The elevator of a target drone, 1,270 mm wide, turns on this shaft by 20 degrees each way. From the aircraft's centreline, left positive, it runs in bronze bushes of 12.06 mm bore and 10 mm width at -450, -5 and 450 mm. Six elevator ribs with 12.1 mm bores sit at ±30, ±461 and ±630 mm, each held by a 3.2 mm rivet square to the elevator's chord. The control horn, bored 12.02 mm, sits at 10 mm with a 3 mm pin that points forward and 35 degrees below the chord; it brings 14 N·m in regular use and up to 25 N·m at its peak. The shaft goes in last, from one side, through everything already in place. It works in rain and dust without regular greasing. Quantity: 2,000 a year.

Because the shaft is pushed in from one end, it must have one diameter throughout. I saw it from drawn S355 tube, 12.5 × 2 mm, drill it and grind it centreless to 11.96 mm. That leaves 0.10 mm in the bushes, enough to turn freely with some dirt. Against rain it can't be painted, not even between the journals: a coat adds about 0.05 mm a side, the horn's bore leaves 0.03 mm, and the shaft would jam on its way in. I have it zinc plated instead, 5 µm thick, which still leaves 0.09 mm in the bushes and 0.05 mm in the horn. At 1,270 mm it ends level with the elevator.

The horn's peak torque splits both ways, 12.5 N·m to each side. In a tube of 8.5 mm bore that is 50 MPa of shear. At the edge of a cross hole it becomes a tension four times as high, 200 MPa, which stays below the steel's yield of 355 MPa.

The wall is decided by the horn's pin. It presses on two walls with 25 N·m / 10.2 mm = 2.4 kN, which on 3 × 1.73 mm is about 470 MPa. In a tight hole steel bears about one and a half times its yield, and for S235 that is 350 MPa. A tube of that steel would be a third over, and the pin would work loose. So I take S355, which bears about 530 MPa at the same size; even then a thinner wall would soon let the pin work loose. The six rivet holes are 3.3 mm and go right through.

The part in build123d (millimetres):

```python
"""Elevator shaft."""

from math import acos, tan
from build123d import *

X = Vector(1, 0, 0)
Y = Vector(0, 1, 0)
RIGHT, LEFT = -1, 1
SIDES = (RIGHT, LEFT)
SHAFT_D = 12
BLOCK_THICK = 10
BALL_WIDE = 8
TAIL_SPAN = 1270
HORN_RAKE = 35
ELEVATOR_RIBS = (30, 461, 630)


def outline(points, plane=Plane.XY):
    """A sketch through the corners (u, v) or (u, v, radius)."""
    corners, edges, ends = [Vector(p[0], p[1]) for p in points], [], []
    for k, p in enumerate(points):
        at = corners[k]
        back, ahead = (corners[k - 1] - at).normalized(), (corners[(k + 1) % len(points)] - at).normalized()
        reach = p[2] / tan(acos(back.dot(ahead)) / 2) if len(p) > 2 else 0
        ends.append((at + back * reach, at + ahead * reach))
        if reach:
            edges.append(Edge.make_tangent_arc(ends[-1][0], -back, ends[-1][1]))
    edges += [Edge.make_line(a[1], b[0]) for a, b in zip(ends, ends[1:] + ends[:1]) if (a[1] - b[0]).length > 1e-6]
    return plane.location * Face(Wire(edges))


def turned(profile, plane=Plane.XY, mode=Mode.ADD):
    """Revolves the corners (radius, height) about the plane's normal."""
    return revolve(outline(profile, Plane(plane.origin, plane.x_dir, -plane.y_dir)), Axis(plane.origin, plane.z_dir), mode=mode)


def drilled(d, depth, plane=Plane.XY, points=((0, 0),), tap=None):
    """Holes that go down from the plane and end in the drill's point. tap: thread diameter and depth."""
    mouth = [(tap[0] / 2, 0), (tap[0] / 2, -tap[1]), (d / 2, -tap[1])] if tap else [(d / 2, 0)]
    drill = Solid.revolve(outline([(0, 0), *mouth, (d / 2, -depth), (0, -depth - 0.3 * d)], Plane.XZ), 360, Axis.Z)
    add([plane.location * Pos(*p) * drill for p in points], mode=Mode.SUBTRACT)


def facing(origin, normal, along=None):
    return Plane(origin, along, normal) if along else Plane(origin, z_dir=normal)


HORN_OFFSET = BALL_WIDE / 2 + 1 + BLOCK_THICK / 2
RIVET_HOLE = 3.3
ELEVATOR_SHAFT_HOLES = [*[(Plane((0, s * y, 0)), RIVET_HOLE) for s in SIDES for y in ELEVATOR_RIBS], (facing((0, HORN_OFFSET, 0), X.rotate(Axis.Y, HORN_RAKE)), 3)]
SHAFT_TUBE, SHAFT_GROUND = (12.5, 2), SHAFT_D - 0.04  # S355, to bear the horn's pin; centreless ground; zinc plated and not painted, since its whole length slides through the horn and the bushes
y0 = -TAIL_SPAN / 2
y1 = TAIL_SPAN / 2
holes = ELEVATOR_SHAFT_HOLES

bore = SHAFT_TUBE[0] / 2 - SHAFT_TUBE[1]
with BuildPart() as tube:
    turned([(bore, y0), (SHAFT_GROUND / 2, y0), (SHAFT_GROUND / 2, y1), (bore, y1)], facing((0, 0, 0), Y, (1, 0, 1)))
    for seat, d in holes:
        drilled(d, 20, seat.offset(10))

result = tube.part
```
